- Closes a gearbox where the rotor shaft comes out, holds the shaft's seal, and limits the front bearing's float to 0.4 mm.
- Datum: shaft axis, and the gearbox's middle plane; z runs toward the rotor.
- Case: split along the axis, bored 180 mm as far as its face at z = 160. A groove of 191 mm diameter runs from z = 145 to 153. The case's joint and covers are set in liquid sealant.
- Bearing: outer ring 180 mm outside, 163 mm inside, front face at z = 140. Its rollers and inner ring turn.
- Shaft: 135 mm, 65 rpm. Its solid flange, 265 mm across, begins at z = 182.
- Lip seal: 135 x 160 x 12.
- Load: take 10 kN toward the rotor, for wind from behind.
- Oil stands up to 30 mm below the axis; rain outside.
- 12 a year.

Only 22 mm separate the case from the shaft's flange, too little to drive screws. So the case itself holds the cover: a rib lies in its groove and is trapped when the upper half goes on.

- **Rib:** 190 mm in diameter and 7.94 mm wide, with 0.06 mm of end play in the groove. At its root 10 kN / (π × 180 × 7.9 mm²) makes 2.2 MPa.
- **Rim:** it ends at z = 140.4, which sets the 0.4 mm float. Its 164 mm bore keeps it off the turning parts of the bearing.
- **Seal seat:** 160 mm and 12 mm deep, open to the front. Behind it a shoulder with a 138 mm bore stops the seal and clears the shaft.
- **Outside 179.94 mm:** it centres the seal in the case's bore. Liquid sealant on the rib and in front of it fills the 0.06 mm of play. It keeps the oil in, and the ring from turning with the shaft. None may reach the bearing, whose outer ring must slide.

The ring is turned from hollow S355 bar, which wastes little. Seal seat and outside are cut in one chucking, so the lip runs true to the shaft.

The part in CadQuery (millimetres):

```python
"""Main front cover. Its rib lies in a groove of the split case; its rim limits the float of the bearing's outer ring."""

import cadquery as cq

SLIP = 0.06  # play of a spigot or sliding seat
LEAD_IN = 1  # chamfer of turned edges
CASE_IN = 94
CASE_OUT = 160
COVER_RIB = (145, 153, 5)
END_PLAY = 0.4  # between each front bearing's outer ring and its cover

d, width = 180, 46  # ISO 15, 23024: outside, width
bore, outside, depth = 135, 160, 12  # DIN 3760

start = CASE_IN + width + END_PLAY
spigot = (d - SLIP) / 2
rib = d / 2 + COVER_RIB[2]
rib_start = COVER_RIB[0] + SLIP
recess = (d - 16) / 2
passage = (bore + 3) / 2
seal_seat = outside / 2

# Half section, anticlockwise: (radius, z)
points = [
    (spigot, start),
    (spigot, rib_start),
    (rib, rib_start),
    (rib, COVER_RIB[1]),
    (spigot, COVER_RIB[1]),
    (spigot, CASE_OUT),
    (seal_seat, CASE_OUT),
    (seal_seat, CASE_OUT - depth),
    (passage, CASE_OUT - depth),
    (passage, start + 2),
    (recess, start + 2),
    (recess, start),
]

# Outward edges with room for a chamfer; the short rim of the recess stays sharp
chamfered = [points[k] for k in (0, 2, 3, 5, 6, 8, 9)]

cover = (
    cq.Workplane("XZ")
    .polyline(points)
    .close()
    .revolve(360, (0, 0, 0), (0, 1, 0))
    .edges("%CIRCLE")
    .filter(lambda e: any(abs(e.radius() - r) < 0.001 and abs(e.Center().z - z) < 0.001 for r, z in chamfered))
    .chamfer(LEAD_IN)
)

result = cover
```
